The drone's two long front legs end in hard plastic, and they skid and rattle on a table. Give them a soft end that goes on by hand, without glue, and doesn't come off in grass.

The leg's end face is 5.8 mm long and 5.4 wide, with corner radii of 1.3 mm on the inner side and 2.5 on the outer; the edge round it is rounded by 0.2 mm. In its middle is a 2.0 mm hole through a 1.1 mm wall; the leg is hollow above. The face stands 2.2 mm above the ground plane that the rear feet set. Legs taper slightly downward. Worst landing: ten times the drone's weight on one tip, 11 N. Outdoor use. 400,000 pieces a year.

Soft, grippy and pushed through a hole points to TPE, injection moulded in one piece. The pad is 2.2 mm thick, as the ground plane asks, and round: 5.4 mm across at the top, which is the leg's width, and 5.3 at the bottom. So no edge of it stands out; the leg's rounding leaves only a 0.2 mm groove between them. Its lower edge is rounded by 0.9 mm.

On top stands a 2.0 mm stem, 1.15 mm long, just over the wall's thickness. Above it a head swells to 2.6 mm and tapers to about 1.6 mm at its end. The point finds the hole, the head squeezes through, and its 0.3 mm shoulder then hooks behind the wall. But a round stem lets the pad turn on the leg. A pad in the leg's outline would then stand out at a corner by up to 0.7 mm and could catch grass; the round one, centred on the stem, stays within that outline however it is put on or turns. The leg's inner corners overhang it by up to 0.7 mm, but they face down, and grass slips off them as the drone rises. The pad's flat area is about 10 mm², so the hard landing presses it with roughly 1.1 MPa. How firmly the head holds in grass is to be tried on samples.

CAD program (FreeCAD, mm):

```python
"""Leg tip."""

from math import radians, tan
import FreeCAD as App
import Part
from FreeCAD import Vector

WALL = 1.1
DRAFT = 0.7
TIP_H, TIP_STEM_D = 2.2, 2
TIP_D = 5.4  # the width of the leg's end


def peg(at, d, z0, z1, draft=DRAFT):
    """A round boss or hole that has diameter d at z0 and narrows towards z1."""
    base, axis, h = Vector(*at, z0), Vector(0, 0, z1 - z0), abs(z1 - z0)
    if draft:
        return Part.makeCone(d / 2, d / 2 - h * tan(radians(draft)), h, base, axis)
    return Part.makeCylinder(d / 2, h, base, axis)


tip = peg((0, 0), TIP_D, 0, -TIP_H)  # round, so that it stays within the leg's outline however it turns
tip = tip.makeFillet(0.9, [e for e in tip.Edges if e.CenterOfMass.z < -TIP_H + 0.01])
tip = tip.fuse(peg((0, 0), TIP_STEM_D, 0, WALL + 0.05, 0))  # a barbed stem
tip = tip.fuse(peg((0, 0), TIP_STEM_D + 0.6, WALL + 0.05, WALL + 1.4, 20))

result = tip.removeSplitter()
Part.show(result)
```
